- Job: carries a walking toy of up to 130 g alone for half of each walking cycle, and rocks the arm.
- Datum: crankshaft axis and the robot's middle plane; x is outward.
- Crank pin: orbits at 2.3 mm radius; 2.72 mm thick at x 11.5, 2.5 mm at x 23.2. A ring outside x 23.4 keeps the leg on.
- Guide: a 2 mm shaft on a fixed axis, 39.9 mm above the crankshaft.
- Arm lever: a fork with a 3.2 mm gap at x 7.8 to 11.3, driven 9.7 mm behind the guide shaft.
- Motor plate at x 7.0. On it a drum reaches x 13.0, 18.7 mm across, centred 11.7 mm ahead of and 20.3 mm above the crankshaft.
- Body floor slot: x 10.7 to 25.2.
- Winding arbor: a turning 2.5 mm square, 3.3 mm across its corners, 7.5 mm behind and 12.4 mm above the crankshaft. It runs out to the key, past the leg's whole width.
- Printed shin plate, 28 mm high and 23 mm wide, with 3.8 mm tabs top and bottom.
- The opposite leg is the mirror image, half a turn later. The toy's weight acts at x 0.
- Indoors, smooth table; 100,000 a year.

Standing on one foot decides the shape: the weight acts at x 0, but the opposite leg needs its own half. Two bars, at most 5.4 mm wide and about 3 mm high, reach 8.3 mm past the middle. The feet differ by 4.6 mm in height as they pass, so the bars clear each other. The opposite bars end at x 8.3, 3.2 mm short of this foot, so the notches in its end walls only add room and aren't needed to clear them. The sole slopes by 1.4°, with the bar tips lowest, against rocking.

Everything is one impact polystyrene moulding with 1.2 mm walls, open to the inner side, so it draws along x with the crank bore, guide slot, post and peg. The bore tapers like the pin, 0.2 mm wider. The guide slot is 2.25 mm wide and leaves room for the 2.3 mm throw each way.

The 3 mm peg drives the lever, and a post keeps the leg's top off the motor plate. The thigh is cut back by up to 7.5 mm on its inner side, because at x 11.5 it would strike the drum. Its back edge is drawn in to 3 mm behind the crank bore's middle, and so swings about 1.2 mm clear of the winding arbor. The shin plate lies in a 1.2 mm recess with two tab slots.

CAD program (CadQuery, mm):

```python
"""Left leg, drawn in side view: x points to the toy's back, y up and z outward, which is the brief's x.

The origin lies at the sole, in the robot's middle plane; the crank bore is at x 0, y 71.4.
"""

from math import radians, sqrt, tan
import cadquery as cq


def slope(angle):
    return tan(radians(angle))


LEG_WALL, LEG_DRAFT = 1.2, 0.6
LEG_INNER, LEG_OUTER = 11.5, 23.2
LEG_LENGTH = 111.3  # sole to the middle of the guide slot
SHIN_Y = -2
SHIN = [(12.3, 17), (14.7, 35.5), (14, 55)]  # half depth, height
THIGH_BACK = [(10, 72), (3, 80), (3, 101), (11.6, 110.3), (11.6, 112.5), (3, 117)]
THIGH_FRONT = [(-3.5, 117), (-7, 106), (-7, 81), (-11, 75)]
THIGH_RELIEF = (70, 95, 7.5)  # it grows shallower from the crank up: from, to, by
POST_AT = (0, 101)  # keeps the top of the leg off the motor
FOOT_HIGH, FOOT_HALF, FOOT_OUTER = 17.5, (28.9, 20.8), (30.9, 26.5)  # at the sole, at the top
WELT_HIGH, WELT_HALF, WELT_OUTER = 1.7, 28.9, 31.2
NOTCH_WIDE, NOTCH_HIGH = 4, 10
BAR_Y, BAR_Z, BAR_R, BAR_TIP = 25.3, 0.5, (2.7, 2.1), -8.3
SOLE_CAMBER = 1.4  # degrees: the tips of the bars are lowest, so that the toy doesn't rock from side to side
FOOT_RIB_PITCH, FOOT_RIB_TOP, FOOT_RIB_HIGH = 3.9, 13.5, 1.7
SHIN_PANEL = [(9.9, 23.7), (11.8, 35.5), (11, 52.5)]
SHIN_RECESS = 1.2
MODULE = 0.5
MAIN_TEETH = 48
CRANK_TEETH = 10
FIRST_CENTRES = MODULE * (MAIN_TEETH + CRANK_TEETH) / 2
SHOULDER_AXIS = (0, 57)
KEY_AXIS = (7.5, 29.5)
CRANK_AXIS = (0, KEY_AXIS[1] - sqrt(FIRST_CENTRES**2 - KEY_AXIS[0] ** 2))
SHEET = 0.5
CASE_HALF = 6.5  # inside
TAB_WIDE = 4.4
THROW = 2.3
CRANK_PIN_D, PIN_DRAFT = 2.5, 0.55
LEVER_R = 9.7
LEVER_PEG_D = 3
SHAFT_D = 2
SHOULDER_PLAY = 0.25
GUIDE = SHOULDER_AXIS[1] - CRANK_AXIS[1]
CRANK_HOLE = LEG_LENGTH - GUIDE
PANEL_FLOOR = LEG_OUTER - SHIN_RECESS
CASE_OUTER = CASE_HALF + SHEET


def both_sides(points, middle=0):
    """A symmetric outline from its right half."""
    return [(middle + a, b) for a, b in points] + [(middle - a, b) for a, b in reversed(points)]


def turned(profile):
    """A solid of revolution about z, from (radius, z) points."""
    return cq.Workplane("XZ").polyline(profile).close().revolve(360, (0, 0, 0), (0, 1, 0))


def beyond(plane, inset=0):
    """A large block on the outer side of a plane."""
    return cq.Workplane(plane).workplane(offset=-inset).rect(200, 200).extrude(50)


def foot_side():
    """The foot's sloping outer wall."""
    return cq.Plane((SHIN_Y, 0, FOOT_OUTER[0]), (1, 0, 0), (0, FOOT_OUTER[0] - FOOT_OUTER[1], FOOT_HIGH))


def leg_form(inset):
    """Foot, shin and thigh as one solid that runs out under the sole; with an inset, the room that is open to the inner side."""
    low = inset or -4
    half = FOOT_HALF[0] - low * (FOOT_HALF[0] - FOOT_HALF[1]) / FOOT_HIGH
    foot = (
        cq.Workplane("XY", origin=(0, 0, LEG_INNER))
        .polyline(both_sides([(half - 1.1 * inset, low), (FOOT_HALF[1] - 0.65 * inset, FOOT_HIGH - inset)], SHIN_Y))
        .close()
        .extrude(22, taper=LEG_DRAFT)
        .cut(beyond(foot_side(), inset))
    )
    if not inset:
        foot = foot.edges().filter(lambda e: e.Center().z > LEG_INNER + 1 and e.Center().y > 0).fillet(1.5)

    shin = [(SHIN[0][0] - 0.5, SHIN[0][1] - 4), *SHIN[1:]]
    outline = [
        *((SHIN_Y + a, b) for a, b in shin),
        *THIGH_BACK,
        *THIGH_FRONT,
        *((SHIN_Y - a, b) for a, b in reversed(shin)),
    ]
    sections = []
    for deep in (0, LEG_OUTER - LEG_INNER - inset):
        section = cq.Wire.makePolygon([(a, b, LEG_INNER + deep) for a, b in outline], close=True)
        if inset or deep:
            section = section.offset2D(-inset - deep * slope(LEG_DRAFT), "intersection")[0]
        sections.append(section)
    form = cq.Workplane(obj=cq.Solid.makeLoft(sections))
    if inset:  # room for the panel's recess
        bottom, high = SHIN_PANEL[0][1] - inset - 0.2, SHIN_PANEL[-1][1] - SHIN_PANEL[0][1] + 2 * inset + 0.4
        deep = SHIN_RECESS + inset
        narrower = 2 * deep * slope(3)
        form = form.cut(
            cq.Workplane("XY", origin=(SHIN_Y, bottom + high / 2, LEG_OUTER))
            .rect(40, high)
            .workplane(offset=-deep)
            .rect(40 - narrower, high - narrower)
            .loft()
        )
    else:
        form = form.edges(">Z").fillet(0.6)
    return form.union(foot)


def leg_notches():
    """The foot's end walls are cut back on the inner side, for extra room beside the tips of the other foot's bars, and the thigh is shallower than the shin."""
    start, stop, deep = THIGH_RELIEF
    return (
        cq.Workplane("YZ", origin=(SHIN_Y, 0, 0))
        .polyline([(WELT_HIGH - 0.2, LEG_INNER - 1), (NOTCH_HIGH + 0.3, LEG_INNER - 1), (NOTCH_HIGH, LEG_INNER + NOTCH_WIDE), (WELT_HIGH + 0.1, LEG_INNER + NOTCH_WIDE)])
        .close()
        .polyline([(start, LEG_INNER - 1), (LEG_LENGTH + 30, LEG_INNER - 1), (LEG_LENGTH + 30, LEG_INNER + deep), (stop, LEG_INNER + deep), (start, LEG_INNER)])
        .close()
        .extrude(60, both=True)
    )


def cambered(body):
    """Tilts a body like the sole, about the leg's inner edge."""
    return body.rotate((0, 0, LEG_INNER), (1, 0, LEG_INNER), -SOLE_CAMBER)


def under_sole():
    """The sole and the undersides of the bars are one plane, which rises toward the outer side."""
    return cambered(cq.Workplane("XY", origin=(0, -15, LEG_INNER)).box(120, 30, 120))


def pin_radius(x):
    """The crank pin and its bore in the leg taper alike."""
    return CRANK_PIN_D / 2 + (LEG_OUTER - x) * slope(PIN_DRAFT)


def make_left_leg():
    """A shell that is open to the inner side. Two bars reach past the middle of the toy, so that it stands on one foot."""
    root_r, tip_r = BAR_R
    tip_high = tip_r - 0.1
    round_r = (tip_r**2 + tip_high**2) / (2 * tip_high)
    bar = (
        cq.Workplane("XZ")
        .moveTo(0, BAR_TIP)
        .threePointArc((tip_r / 2, BAR_TIP + round_r - sqrt(round_r**2 - tip_r**2 / 4)), (tip_r, BAR_TIP + tip_high))
        .lineTo(root_r, LEG_INNER)
        .lineTo(root_r + 0.2, FOOT_OUTER[0])
        .lineTo(0, FOOT_OUTER[0])
        .close()
        .revolve(360, (0, 0, 0), (0, 1, 0))
    )
    beyond_wall = (
        cq.Workplane("XY", origin=(SHIN_Y, 0, LEG_OUTER))
        .box(4 * WELT_HALF, 7.8, 20, centered=(True, True, False))
        .cut(leg_form(LEG_WALL / 2))
    )
    bars = [cambered(bar).translate((SHIN_Y + way * BAR_Y, BAR_Z, 0)).cut(beyond_wall) for way in (1, -1)]
    welt = (
        cq.Workplane("XZ", origin=(0, -1, 0))
        .polyline(both_sides([(WELT_HALF + 0.1, LEG_INNER), (WELT_HALF - 0.1, WELT_OUTER)], SHIN_Y))
        .close()
        .extrude(-WELT_HIGH - 2)
        .edges("|Y")
        .edges(">Z")
        .fillet(2)
        .cut(beyond(cq.Plane((0, WELT_HIGH, LEG_OUTER), (1, 0, 0), (0, 1, slope(LEG_DRAFT)))))
    )
    rib = (
        cq.Workplane("XY")
        .wedge(FOOT_RIB_PITCH - 0.1, FOOT_RIB_HIGH, FOOT_RIB_TOP + 3, 1.25, 1.8, FOOT_RIB_PITCH - 1.35, FOOT_RIB_TOP + 3, centered=(True, False, False))
        .rotate((0, 0, 0), (1, 0, 0), 90)
    )
    rib = rib.edges().filter(lambda e: e.Center().z > 0.1 and e.Center().y > -FOOT_RIB_TOP).fillet(1.1)

    part = leg_form(0).union(welt)
    for k in (-1, 0, 1):
        place = cq.Location(foot_side()) * cq.Location((k * FOOT_RIB_PITCH, FOOT_RIB_TOP, -0.1))
        part = part.union(cq.Workplane(obj=rib.val().moved(place)))
    part = part.cut(leg_form(LEG_WALL)).cut(leg_notches())
    for placed in bars:
        part = part.union(placed)
    part = part.cut(under_sole())

    # recess and tab slots for the panel
    part = part.cut(
        cq.Workplane("XY", origin=(0, 0, PANEL_FLOOR)).polyline(both_sides(SHIN_PANEL, SHIN_Y)).close().extrude(SHIN_RECESS)
    )
    part = part.cut(
        cq.Workplane("XY", origin=(0, 0, PANEL_FLOOR))
        .pushPoints([(SHIN_Y, SHIN_PANEL[0][1] + 0.4), (SHIN_Y, SHIN_PANEL[-1][1] - 0.4)])
        .box(TAB_WIDE, 0.8, 2 * LEG_WALL + 0.2)
    )

    # crank boss
    bore, mouth, web = pin_radius(LEG_OUTER) + 0.1, pin_radius(LEG_INNER) + 0.1, LEG_OUTER - LEG_WALL
    boss = turned([(0, LEG_INNER), (mouth + 1, LEG_INNER), (mouth + 1.2, web), (0, web)])
    hole = turned([(0, LEG_INNER), (mouth + 0.3, LEG_INNER), (mouth, LEG_INNER + 0.4), (bore, LEG_OUTER), (0, LEG_OUTER)])
    part = part.union(boss.translate((0, CRANK_HOLE, 0))).cut(hole.translate((0, CRANK_HOLE, 0)))

    # guide slot
    slot_wide = SHAFT_D + SHOULDER_PLAY
    part = part.cut(
        cq.Workplane("XY", origin=(0, LEG_LENGTH, web)).slot2D(2 * THROW + 0.8 + slot_wide, slot_wide, 90).extrude(LEG_WALL)
    )

    # the post, and the peg that rocks the arm
    end, r = CASE_OUTER + 0.3, LEVER_PEG_D / 2
    peg = turned([(0, end), (r - 0.35, end), (r - 0.03, end + 0.4), (r + 0.1, web), (0, web)])
    for x, y in (POST_AT, (LEVER_R, LEG_LENGTH)):
        part = part.union(peg.translate((x, y, 0)))
    return part


result = make_left_leg()
```
